A robotic finger has two flat steel links side by side, and two of these pins join them into one frame.
- The links are 1 mm thick with 2.0 mm reamed holes. Their inner faces must stay 4.0 mm apart, and nothing else spaces them.
- One of the two pins also passes through the fingertip's bone. This is glass-filled nylon, 3.8 mm wide there, with a 2.5 mm bore, and swings about 90° on the pin.
- The links must not turn or creep on the pin.
- Outside each link there is only 0.4 mm to the finger's wall.
- Force from bone to links: 122 N, shared evenly.
- No oiling after assembly.

Each hand takes eight. With 1,000 left and 1,000 right hands a year, that makes 16,000 a year.

The pin has to space the links as well as join them, and there is no room outside for heads or clips. I turn it from 303 stainless with a thick middle and two thinner ends.

The middle is 4.0 mm long and 2.47 mm across. Its shoulders set the links' distance when they are pressed home, and leave the bone 0.2 mm of side play. In the 2.5 mm bore it runs with 0.03 mm. The bone bears on 2.47 × 3.8 mm, so 122 N gives 13 MPa.

The ends are 2.02 mm across for a press fit in the 2.0 mm holes, and 1.0 mm long, so they finish flush with the links. A 0.1 mm chamfer starts each one. Each end carries 61 N on 3.2 mm², or 19 MPa in shear. The pin is the same from both ends and cannot be fitted the wrong way round. The second pin of the pair, which carries no bone, is the same piece.

The model, in FreeCAD:

```python
"""Link pin. The cross links are pressed home on its two shoulders."""

import FreeCAD as App
import Part
from FreeCAD import Vector

PRESS = 0.02
PIN_D = 2
DOWEL_D = PIN_D + PRESS
LINK_T = 1
LINK_X = 2
LINK_PIN_D = 2.5
LINK_PIN_PLAY = 0.03


def link_pin_profile():
    r, end = DOWEL_D / 2, LINK_X + LINK_T
    return [(0, end), (r - 0.1, end), (r, end - 0.1), (r, LINK_X), ((LINK_PIN_D - LINK_PIN_PLAY) / 2, LINK_X)]


half = link_pin_profile()
points = [Vector(r, 0, -z) for r, z in half] + [Vector(r, 0, z) for r, z in half[::-1]]
profile = Part.Face(Part.makePolygon(points + points[:1]))
pin = profile.revolve(Vector(0, 0, 0), Vector(0, 0, 1), 360)

result = pin
Part.show(result)
```
